Operators close a workshop clamp by pressing with up to 250 N on a grip, of which this is the rigid inner part; a soft TPE skin, 2 mm thick, is moulded over its back and down its tail. Two steel tangs enter from the front, each 2.66 mm thick and centred 10.4 mm either side of the mid-plane; from the mouth they reach 26 mm in, their height tapers from 8.5 to 7.5 mm, and each has a 0.7 mm barb on its lower edge with the catching face 8 mm in. The grip must push on by hand, stay on without play and feel comfortable in a bare or gloved hand, indoors in oil mist, at 100,000 a year.

The core holds two steel tangs and backs a soft skin. Polypropylene withstands oil, gives enough for the barbs to snap in, and bonds to a suitable TPE in a two-shot mould.

The two pockets have 0.25 mm of play each side of the tang at the mouth and none at the bottom. They start easily but end tight only at the tangs' tips, and the same taper lets the mould's blades withdraw. Windows in the underside catch the barbs.

As drawn, the grip misses the need to stay on without play: it can swing about the tips until the barbs meet the sides of their windows, 0.07 mm away and 18 mm from the tips, which is 0.07 × 35.3 / 18 = 0.14 mm or so each way at the tail. Before the mould is made, each pocket must get a crush rib with a pointed 90° crest down both side faces, from 2 mm inside the mouth to the bottom, with the crests 2.56 mm apart so that they pinch the tang by 0.05 mm each side. The crests then flatten to 0.1 mm wide over 24 mm; at a yield of about 30 MPa and a friction of 0.3 the four ribs resist with 4 × 0.1 × 24 × 30 × 0.3 = 86 N, which a hand can push.

With the hand at mid-length, 17.7 mm beyond the tangs' middle, the pockets bear 1.8 MPa on average plus 250 × 17.7 / 599 = 7.4 MPa from tilting. Together that is 9.2 MPa, well below polypropylene's yield of about 30 MPa.

The grip is 61.3 mm long, 29 to 32 mm wide and 16.8 mm high with its skin, arched along and crowned across the back to suit the palm. It is cored from below, which leaves 2 mm under the skin and avoids a thick block that would sink.

CAD program (CadQuery, mm):

```python
"""Grip core."""

from math import cos, radians, sin
import cadquery as cq

SHEET = 2.66
RIGHT, LEFT = -1, 1  # sign of Y
HANDLE_Y = 10.4
GRIP_L, GRIP_FRONT_HALF, GRIP_REAR_HALF, GRIP_H, GRIP_WALL, SKIN = 61.3, 14.4, 15.9, 16.8, 2, 2
CREST_X, BACK_R, CROWN_R, TAIL_LEAN, TAIL_R, SHOULDER_R, RIM_R = -19, 180, 85, 4, 8, 4, 0.9
TANG_L = 26
TANG_BOTTOM = 1.8
TANG_TOP = 10.3
TANG_TAPER = 0.5
BARB_X = -8

HANDLE_IN = HANDLE_Y - SHEET / 2


def grip_form(inset, rim=0):
    """The grip's body, inset from its skin; its flat underside runs along -X from the mouth."""
    form = (
        cq.Workplane("XY")
        .polyline([(5, inset - GRIP_FRONT_HALF), (5, GRIP_FRONT_HALF - inset),
                   (-GRIP_L - 5, GRIP_REAR_HALF - inset), (-GRIP_L - 5, inset - GRIP_REAR_HALF)])
        .close()
        .extrude(GRIP_H + 2, taper=1.5)
    )
    centre = (CREST_X, 0, GRIP_H - BACK_R)  # the back is arched along and crowned across
    back = (
        cq.Workplane(cq.Plane(centre, (-1, 0, 0), (0, 0, 1)))
        .moveTo(CROWN_R - BACK_R, 0)
        .circle(CROWN_R - inset)
        .revolve(180, (0, 0, 0), (0, 1, 0))
    )
    lean = radians(TAIL_LEAN)
    ahead_of_tail = (
        cq.Workplane(cq.Plane((-GRIP_L, 0, 0), (0, 1, 0), (cos(lean), 0, -sin(lean))))
        .workplane(offset=inset)
        .rect(200, 200)
        .extrude(200)
    )
    form = form.intersect(back).intersect(ahead_of_tail)
    form = form.faces("<X").edges(">Z").fillet(TAIL_R - inset)
    form = (
        form.edges()
        .filter(lambda e: e.Center().z > 0.5 and e.Center().x < 0 and abs(e.Center().y) > 5)
        .fillet(SHOULDER_R - 0.75 * inset)
    )
    beyond_mouth = (
        cq.Workplane(cq.Plane((0, 0, 0), (0, 1, 0), (cos(radians(1)), 0, sin(radians(1)))))
        .rect(200, 200)
        .extrude(200)
    )
    form = form.cut(beyond_mouth)
    if rim:
        form = form.faces("<Z or >X").edges().fillet(rim)
    return form


def soft_zone():
    """Where the soft skin lies: over the back, and down the tail to its gate."""
    return (
        cq.Workplane("XZ")
        .moveTo(-GRIP_L - 1, 1.5)
        .radiusArc((1, 11), 250)
        .lineTo(1, 20)
        .lineTo(-GRIP_L - 1, 20)
        .close()
        .extrude(20, both=True)
        .union(cq.Workplane("XY").box(10, 22, 10).translate((-GRIP_L, 0, 0)))
        .cut(grip_form(SKIN))
    )


def tang_pockets():
    """The drafted pockets that take the handle's tangs."""
    height = TANG_TOP - TANG_BOTTOM
    return (
        cq.Workplane("YZ")
        .center(HANDLE_Y, (TANG_TOP + TANG_BOTTOM) / 2)
        .rect(SHEET + 0.5, height)
        .workplane(offset=-TANG_L - 0.5)
        .rect(SHEET, height - 2 * TANG_TAPER)
        .loft()
        .mirror("XZ", union=True)
    )


def grip_hollow():
    """The coring from below, round the tangs' sleeves, and the windows that their barbs catch in."""
    inner, end = HANDLE_IN - GRIP_WALL, -TANG_L - 0.5 - GRIP_WALL
    half = [(-GRIP_WALL, inner), (end, inner), (end, 20), (-GRIP_L, 20)]
    corners = half + [(x, -y) for x, y in reversed(half)]
    outline = (
        cq.Sketch()
        .polygon(corners + corners[:1])
        .vertices(cq.selectors.BoxSelector((end - 1, -inner - 1, -1), (0, inner + 1, 1)))
        .fillet(1.5)
        .reset()
    )
    coring = cq.Workplane("XY").placeSketch(outline).extrude(GRIP_H, taper=1)
    windows = (
        cq.Workplane("XY")
        .pushPoints([(BARB_X - 2.4, side * HANDLE_Y) for side in (RIGHT, LEFT)])
        .rect(5, SHEET + 0.2)
        .extrude(TANG_BOTTOM + 0.8, taper=1)
    )
    return grip_form(SKIN + GRIP_WALL).intersect(coring).union(windows)


core = grip_form(0, RIM_R)
for room in (soft_zone(), grip_hollow(), tang_pockets()):
    core = core.cut(room)

result = core
```
